Please design the body of a small dry housing for a sonar processor that works 200 m down, under 2.0 MPa of outside pressure.

Datum: the front end face, x aft. Two half-round saddles with clamps hold the body; each is 25 mm wide with a radius of 80 mm, and their centres lie at x = 25 and 173. A cap closes each end. Its flange is 160 mm across, and its spigot, 131.9 mm in diameter and 14 mm long, carries an O-ring 7 mm from the flange. Six M5 screws on a radius of 73 mm hold each cap.

The processor is 84 x 72 mm and 140 mm long, with mounting ears 104 mm across. It hangs from the front spigot's end and needs 20 mm behind it for leads. Six housings a year, in seawater.

Spigots, processor and leads add up to 14 + 140 + 20 + 14 = 188 mm. A length of 192 mm holds them and runs 6.5 mm past the aft saddle.

The saddles fix the outside at 160 mm. At each end the bore is 132 mm for 16 mm, a close seat for spigot and O-ring, with a 1 mm chamfer so that the ring is not cut going in. That leaves a 14 mm wall, enough for the M5 threads with 4.5 mm of metal on either side. Between the seats the bore is 130 mm, so only the short seats need the fine finish, and the processor's 111 mm diagonal passes easily.

Pressure is not the hard part: 2.0 x 80 / 14 = 11 MPa. I turn the tube from thick 6061 tube, bore it from both ends, and hard anodise it against the sea.

The part in build123d (millimetres):

```python
"""Sonar tube. Its front end face lies on z = 0, and z runs aft, as x does in the brief."""

import math
from collections import namedtuple
from build123d import *

PITCH = {3: 0.5, 4: 0.7, 5: 0.8, 6: 1, 8: 1.25, 10: 1.5, 12: 1.75, 12.7: 1.27, 16: 2, 20: 2.5}  # 12.7 is 1/2-20 UNF
TAP_DRILL = {3: 2.5, 4: 3.3, 5: 4.2, 6: 5, 8: 6.8, 10: 8.5, 12: 10.2, 12.7: 11.5, 16: 14, 20: 17.5}
LEAD_IN = 0.5


def sin(angle):
    return math.sin(math.radians(angle))


def cos(angle):
    return math.cos(math.radians(angle))


def polar(radius, angle):
    return radius * cos(angle), radius * sin(angle)


def cut(tool, places):
    add([(p if isinstance(p, Location) else Pos(*p)) * tool for p in places], mode=Mode.SUBTRACT)


def revolved(points):
    """A solid about z from (r, z) corners; a third number chamfers that corner."""
    spots = [Vector(p[0], 0, p[1]) for p in points]
    outline = []
    for k, p in enumerate(points):
        here, before, after = spots[k], spots[k - 1], spots[(k + 1) % len(points)]
        outline += [here + (n - here).normalized() * p[2] for n in (before, after)] if len(p) > 2 else [here]
    return Solid.revolve(Face(Wire.make_polygon(outline)), 360, Axis.Z)


def turn(*points):
    add(revolved(points))


Hole = namedtuple("Hole", "kind place d depth sink")
HOLE_TABLE = []


def hole(kind, places, d, depth, outline, sink=0):
    HOLE_TABLE.extend(Hole(kind, place, d, depth, sink) for place in places)
    cut(revolved([(0, 1), *outline, (0, outline[-1][1])]), places)


def tap(places, d, depth):
    """A blind thread, with the tap drill's three pitches below it."""
    core, floor = TAP_DRILL[d] / 2, depth + 3 * PITCH[d]
    hole("tap", places, d, depth, [(d / 2, 1), (d / 2, -depth), (core, -depth), (core, -floor)])


def top(points, z=0):
    return [Pos(x, y, z) for x, y in points]


def bottom(points, z=0):
    return [Pos(x, y, z) * Rot(180, 0, 0) for x, y in points]


def bolt_circle(radius, count, first=0):
    return [polar(radius, first + k * 360 / count) for k in range(count)]


SONAR_R = 80
SONAR_TUBE_L = 192
SONAR_TUBE_BORE_R = 65
SONAR_SEAT_R = 66
CAP_SPIGOT = 14
SONAR_CAP_SCREWS = bolt_circle(73, 6, 30)

seat = CAP_SPIGOT + 2
with BuildPart() as tube:
    turn((SONAR_SEAT_R, 0, 1), (SONAR_R, 0, LEAD_IN), (SONAR_R, SONAR_TUBE_L, LEAD_IN), (SONAR_SEAT_R, SONAR_TUBE_L, 1), (SONAR_SEAT_R, SONAR_TUBE_L - seat),
         (SONAR_TUBE_BORE_R, SONAR_TUBE_L - seat - 1), (SONAR_TUBE_BORE_R, seat + 1), (SONAR_SEAT_R, seat))
    tap(top(SONAR_CAP_SCREWS, SONAR_TUBE_L) + bottom(SONAR_CAP_SCREWS), 5, 13)

result = tube.part
```
